Design the moving rod of an electric cylinder with 150 mm stroke. Its lower end screws into a piston, M38 × 1.5, 16 mm deep; take that end as datum. At 326.6 mm it meets the shoulder of a fork, whose M32 × 1.5 shank reaches 32 mm back into the rod.

A ball nut 28 mm in diameter reaches 12 mm into the lower end. The drive screw runs up inside, steadied by a plastic guide of 29.7 mm. Outside, a 40 mm bush and a wiper pass over the rod between 19 and 247 mm. The wiper's lip is 39 mm across and is pushed on over the fork's end.

The fork is tightened to 100 N m, so a fitter must be able to hold the rod. Thrust peaks at 6,360 N either way. The air is dusty. We build 300 a year.

The guide fixes a bore of 30 mm and the bush an outside of 40 mm, so the rod is a tube with 5 mm of wall. It is turned all over from thick C45 tube. The weakest section is the relief behind the piston's thread, 35.8 mm outside: 300 mm², or 21 MPa at peak thrust.

Wiper and dust call for a hard, smooth surface. From 19 to 296.6 mm the rod is ground to 39.92 mm and hard chromed, and the chrome takes up half of the play.

The fork's end needs spanner flats, but full-diameter flats would have sharp edges to cut the wiper. So the last 27 mm is turned down to 38.5 mm, under the 39 mm lip, and a 3 mm cone leads the lip up to the running face. The flats are 36 mm across and 14 mm long. They leave 2 mm of wall outside the M32 thread, the thinnest place in the rod.

The part in OpenSCAD (millimetres):

```openscad
// Push rod.

$fn = 96;

LOW_R = 525;  // pivots
LOW_S = 71;
UP_R = 250;
UP_S = 60;
HEIGHT = 722;
OVERRUN = 2;
EDGE = 0.5;  // lead-in chamfer
BASE_T = 15;
TOP_T = 15;
BLOCK_AXIS = 37;
LOW_FORK_H = 32;
UP_FORK_H = 58;
SHANK_M = 32;
SHANK_L = 32;
FOOT_T = 12;
CAGE_L = 132;
HOUSING_H = 82;
ROD_D = 40;
ROD_ID = 30;
ROD_PLAY = 0.08;  // chrome takes up half of the play
FOOT_Z = LOW_FORK_H;
HOUSING_Z = FOOT_Z + FOOT_T + CAGE_L;
BARREL_Z = HOUSING_Z + HOUSING_H;
SPIGOT_H = 34;
BUFFER_T = 6;
PISTON_L = 50;
SOCKET_L = 16;
ROD_M = 38;
ROD_NOSE = 38.5;  // the wiper slips over this end, and up the cone behind it
ROD_NOSE_L = 27;
ROD_LEAD = 3;
ROD_FLATS = 36;  // for the spanner that tightens the rod in the piston and holds it against the fork
ROD_FLAT_L = 14;
RELIEF_W = 3;  // behind a fine thread
RELIEF_T = 1.1;
BUFFER_Z = BARREL_Z + SPIGOT_H;
PISTON_Z = BUFFER_Z + BUFFER_T + OVERRUN;
ROD_Z = PISTON_Z + PISTON_L - SOCKET_L;
eps = 0.01;

function at(angle, r, s, z = 0) =
    [r * cos(angle) - s * sin(angle), r * sin(angle) + s * cos(angle), z];

LEG_L = norm(at(-60, UP_R, UP_S, HEIGHT - TOP_T - BLOCK_AXIS)
             - at(0, LOW_R, -LOW_S, BASE_T + BLOCK_AXIS));
ROD_L = round((LEG_L - UP_FORK_H - ROD_Z) * 100) / 100;

ROD_NECK = SOCKET_L + RELIEF_W;
ROD_SOCKET = ROD_L - SHANK_L - RELIEF_W - 1;
ROD_RUN = ROD_L - ROD_NOSE_L - ROD_LEAD;

// Contours as [diameter, z]: the outside upwards, the inside downwards
ROD_OUT = [
    [ROD_M - 2, 0],
    [ROD_M, 1],
    [ROD_M, SOCKET_L],
    [ROD_M - 2 * RELIEF_T, SOCKET_L],
    [ROD_M - 2 * RELIEF_T, ROD_NECK],
    [ROD_D - ROD_PLAY - 2 * EDGE, ROD_NECK],
    [ROD_D - ROD_PLAY, ROD_NECK + EDGE],
    [ROD_D - ROD_PLAY, ROD_RUN],
    [ROD_NOSE, ROD_RUN + ROD_LEAD],
    [ROD_NOSE, ROD_L - EDGE],
    [ROD_NOSE - 2 * EDGE, ROD_L]
];
ROD_IN = [
    [SHANK_M + 0.4, ROD_L],
    [SHANK_M, ROD_L - 0.2],
    [SHANK_M, ROD_SOCKET + RELIEF_W],
    [SHANK_M + 0.6, ROD_SOCKET + RELIEF_W],
    [SHANK_M + 0.6, ROD_SOCKET],
    [ROD_ID, ROD_SOCKET],
    [ROD_ID, EDGE],
    [ROD_ID + 2 * EDGE, 0]
];

module half_section() {
    polygon([for (p = concat(ROD_OUT, ROD_IN)) [p[0] / 2, p[1]]]);
}

module rod() {
    difference() {
        rotate_extrude() half_section();
        for (side = [-1, 1])
            translate([0, side * (ROD_FLATS + ROD_D) / 2, ROD_L - ROD_FLAT_L / 2 + eps / 2])
                cube([ROD_D, ROD_D, ROD_FLAT_L + eps], center = true);
    }
}

rod();
```
